A telescopic stand leg has four parallel aluminium tubes, each 22 mm in diameter. Two fixed tubes end in this part, and two sliding tubes pass through it.

Measured from the leg's middle, the fixed tubes are at ±60 mm and the sliding ones at ±30 mm. The fixed tubes enter 20 mm from the top. Each has a pilot hole for a 4.2 mm tapping screw, 10 mm below the top, facing outward along the row. A 1 mm steel band, 14 mm wide with a 16 mm inside radius, goes round each end under that screw.

The leg's clamp comes down on the top face as its end stop. With the leg run out and someone leaning on it, each sliding tube pushes sideways with about 1.4 kN. The leg floods with sea water and sand and is moved by hand, unlubricated. We need 35 a year.

Sliding tubes without lubricant call for a plastic bearing that hardly swells in water. Acetal does that, and it also holds the fixed tubes. At 35 a year it is milled from plate.

The part is 24 mm high. The running bores are 22.3 mm and go right through, so 1.4 kN gives 1400 / (22.3 × 24) = 2.6 MPa. The sockets for the fixed tubes are tighter, 22.2 mm, and stop after 20 mm. Their 4 mm floors carry the tube ends, with 8 mm drains so that the tubes empty. All four tube bores have a lead-in.

Each end is rounded to the band's 16 mm radius, leaving 4.9 mm of plastic round the fixed tube. The band spreads the screw's pull over that wall. Between the sliding tubes the body narrows to a 22 mm waist with 7 mm fillets.

The model, in CadQuery:

```python
"""Leg guide."""

import cadquery as cq

TUBE_SEAT = 22.2
TUBE_RUN = 22.3
OUTER, INNER = 60, 30  # tube centres from the leg's middle
GUIDE_H = 24
GUIDE_R = 16
GUIDE_WAIST = 22
GUIDE_SOCKET = 20
GUIDE_SCREW = 10
CLEAR = {3: 3.4, 4: 4.5, 5: 5.5, 6: 6.6, 8: 8.4, 10: 10.5}
DRAIN = 8
LEAD_IN = 0.5
SIDES = (1, -1)

held, running = ([(0, s * y) for s in SIDES] for y in (OUTER, INNER))

waist = cq.Workplane("XY").rect(GUIDE_WAIST, 2 * INNER).extrude(-GUIDE_H)
guide = (
    cq.Workplane("XY")
    .pushPoints([(0, s * (OUTER + INNER) / 2) for s in SIDES])
    .slot2D(OUTER - INNER + 2 * GUIDE_R, 2 * GUIDE_R, 90)
    .extrude(-GUIDE_H)
    .union(waist)
)
guide = guide.edges("|Z").edges(
    cq.selectors.BoxSelector(
        (-GUIDE_R, 5 - INNER, -GUIDE_H), (GUIDE_R, INNER - 5, 0)
    )
).fillet(7)

guide = (
    guide.faces(">Z")
    .workplane(origin=(0, 0, 0))
    .pushPoints(held)
    .cskHole(TUBE_SEAT, TUBE_SEAT + 2 * LEAD_IN, 90, depth=GUIDE_SOCKET)
    .pushPoints(held)
    .hole(DRAIN, GUIDE_H)  # drains
    .pushPoints(running)
    .cskHole(TUBE_RUN, TUBE_RUN + 2 * LEAD_IN, 90, depth=GUIDE_H)
)

screw = (
    cq.Workplane("XZ", origin=(0, OUTER + GUIDE_R, -GUIDE_SCREW))
    .circle(CLEAR[4] / 2)
    .extrude(8)
)
guide = guide.cut(screw).cut(screw.mirror("XZ"))

result = guide
```
